The user's hand grips this outer shell of a drill chuck and turns it with up to 12 Nm, often with dusty or gloved fingers. Heights are in mm rearward from the closed jaw tips: the shell turns on a 26 mm diameter journal in front and a plastic lip of 19.95 radius from 65.1 at the rear, between a shield rim at 26.0 (radius 18.6) and a cap flange at 66.6, and it drives three steel tongues, each 30° wide, from radius 13.1 to 17.3 at 26.0 to 27.2, after 40° of free turn. It must clear moving parts of 19.7 radius inside, hold a plastic cam liner by three 2 mm pegs at radius 15.5, stay within 48 mm outside diameter and cost little at 200,000 a year.

A thin shell open at both ends wastes most of a bar if turned: 480 g of 44 mm bar for a piece of about 45 g. It is therefore deep-drawn from 1 mm DC01, then blackened.

- **Wall:** 20.15 mm bore radius, 0.2 mm over the rear lip and clear of the parts inside.
- **Floor:** three slots of 70° take the 30° tongues and leave 40° free. The 50° lugs between them reach in to 13.1 mm radius and run on the journal. At 12 Nm each takes about 270 N on some 3.8 mm² of edge, near 70 MPa.
- **Liner holes:** one of 2.2 mm in each lug, for the liner's pegs.
- **Front:** a 23° taper brings the edge down close to the shield's rim.
- **Knurl:** 12 Nm is 560 N at the rim, too much for a smooth wall in a dusty hand. A diamond pattern 0.3 mm deep is rolled over 31.6 mm of length and raises the diameter to 42.7 mm.

CAD program (build123d, mm):

```python
"""Sleeve."""

from math import cos, radians, sin, tan
from build123d import *

JAW_PLACES = (90, 210, 330)
JOURNAL_R = 13
TONGUE_ANGLE = 30
LOCK_ANGLE = 40
SLEEVE_R, SLEEVE_Z, SLEEVE_TOP_Z = 42.7 / 2, 26.2, 66.3
KNURL_Z, KNURL_TOP_Z, KNURL_TEETH, KNURL_ROWS, KNURL_DEPTH = 33, 64.6, 92, 44, 0.3
KNURL_R = SLEEVE_R - KNURL_DEPTH
BAND_R = KNURL_R + KNURL_DEPTH / 3  # the plain wall, from which the points are raised
SLEEVE_T = 1
TAPER_Z, TAPER_ANGLE = 31.5, 23
SLOT_R = 17.6
PEG_D = 2
PEG_R = 15.5
PLAY = 0.1
UPRIGHT = (Align.CENTER, Align.CENTER, Align.MIN)


def polar(radius, angle):
    return radius * cos(radians(angle)), radius * sin(radians(angle))


def sheet_section(corners, radii, thickness):
    """The section of a sheet that lies to the left of a line with rounded corners."""
    with BuildLine(mode=Mode.PRIVATE) as line:
        FilletPolyline(*corners, radius=radii)
    return Face(line.wire().offset_2d(thickness, side=Side.LEFT))


def sector(radius, angle, middle):
    """A wedge of the circle, angle degrees wide about middle."""
    with BuildLine(mode=Mode.PRIVATE) as line:
        arc = CenterArc((0, 0), radius, middle - angle / 2, angle)
        Polyline(arc @ 1, (0, 0), arc @ 0)
    return Face(line.wire())


TAPER_END_R = BAND_R - (TAPER_Z - SLEEVE_Z) * tan(radians(TAPER_ANGLE))
SLEEVE_LINE = [(JOURNAL_R + PLAY, SLEEVE_Z), (TAPER_END_R, SLEEVE_Z), (BAND_R, TAPER_Z), (BAND_R, SLEEVE_TOP_Z)]
SLEEVE_BENDS = [2 * SLEEVE_T, 3 * SLEEVE_T]
SLEEVE_BORE_R = BAND_R - SLEEVE_T
SLOT_PLACES = [place + LOCK_ANGLE // 2 for place in JAW_PLACES]


def knurled_wall():
    """Rows of facets from one ring of the knurl's points to the next, each turned by half a pitch."""
    height, turn = (KNURL_TOP_Z - KNURL_Z) / KNURL_ROWS, 180 / KNURL_TEETH
    front, rear = [[(*polar(SLEEVE_R if (k + ring) % 2 else KNURL_R, k * turn), ring * height) for k in range(2 * KNURL_TEETH)]
                   for ring in (0, 1)]
    facets = [(front[k], rear[k + side], point) for k in range(0, 2 * KNURL_TEETH, 2) for side in (-1, 1) for point in (front[k + side], rear[k])]
    row = Solid(Shell([Face(Wire.make_polygon(corners)) for corners in (*facets, front, rear)])) - Solid.make_cylinder(SLEEVE_BORE_R, height)
    first, *others = [Pos(Z=KNURL_Z + k * height) * Rot(Z=k * turn) * row for k in range(KNURL_ROWS)]
    return first.fuse(*others, glue=True)


knurled = True

with BuildPart() as sleeve:
    with BuildSketch(Plane.XZ):
        add(sheet_section(SLEEVE_LINE, SLEEVE_BENDS, SLEEVE_T))
    revolve(axis=Axis.Z)
    with BuildSketch(Plane.XY.offset(SLEEVE_Z)):
        add([sector(SLOT_R, TONGUE_ANGLE + LOCK_ANGLE, place) for place in SLOT_PLACES])
        with PolarLocations(PEG_R, 3, SLOT_PLACES[0] + 60):
            Circle(PEG_D / 2 + PLAY)
    extrude(amount=2 * SLEEVE_T, mode=Mode.SUBTRACT)
    if knurled:
        with Locations((0, 0, KNURL_Z)):
            Cylinder(SLEEVE_R, KNURL_TOP_Z - KNURL_Z, align=UPRIGHT, mode=Mode.SUBTRACT)
        add(knurled_wall(), clean=False)

result = sleeve.part
```
